Bearing for the arm's twist joint. The joint has no second support, so this one piece keeps the arm from wobbling.

Count upward from the top face of the twist servo, along its shaft. An aluminium journal of 9.9 mm comes down from the shoulder, concentric with the shaft, from 7 to 0.5 mm. The arm's cap has a round seat of 13 mm for the bearing, open at the top, and the bearing must not turn in it. The shoulder's underside is at 5.7 mm and must not rub.

The arm twists 60° either way, often, and nobody will oil it. With the arm held level and 20 g in the hand, the bending here is about 0.03 N m, and the hand is 75 mm away. Each robot has two, so 120 a year.

Wobble at the hand depends on play over length, so the collar uses most of the height available: 4.5 mm, from 0.9 to 5.4, which leaves 0.3 mm to the shoulder.

Acetal runs dry on aluminium and turns cleanly, so the collar is turned and reamed from rod. The outside is 13.1 mm, 0.1 mm tight in its seat. Pressing closes the 10 mm bore by 0.025 to 0.045 mm, which leaves the 9.9 mm journal 0.055 to 0.075 mm of play. Over the 3.9 mm between the bore's chamfers, the larger value lets the arm tilt 1.1°, or 1.4 mm at the hand. A 3 mm collar would let it move 2.3 mm.

Bending of 0.03 N m acts as a pair of forces about 3 mm apart, roughly 10 N each, which the 1.55 mm wall takes easily with the seat behind it. Chamfers of 0.3 mm at both ends start the press fit.

The model, in build123d:

```python
"""Twist collar. Its lower end is at z = 0, which is 0.9 mm above the servo's top face."""

from functools import cache
from build123d import *

BORE = 10
TIGHT = 0.1
EDGE = 0.3
COLLAR_SEAT = 13
COLLAR_L = 3
TWIST_COLLAR_L = 4.5
ADD = Mode.ADD
CUT = Mode.SUBTRACT


def rod(at, d, z0, z1, mode=ADD):
    with Locations(at * Pos(0, 0, (z0 + z1) / 2)):
        Cylinder(d / 2, abs(z1 - z0), mode=mode)


def end_edges(part, axis):
    faces = part.faces().sort_by(axis)
    return faces[0].edges() + faces[-1].edges()


@cache
def make_collar(length=COLLAR_L, inside=BORE, seat=COLLAR_SEAT):
    with BuildPart() as collar:
        rod(Pos(), seat + TIGHT, 0, length)
        rod(Pos(), inside, 0, length, CUT)
        chamfer(end_edges(collar, Axis.Z), EDGE)
    return collar.part


result = make_collar(TWIST_COLLAR_L)
```
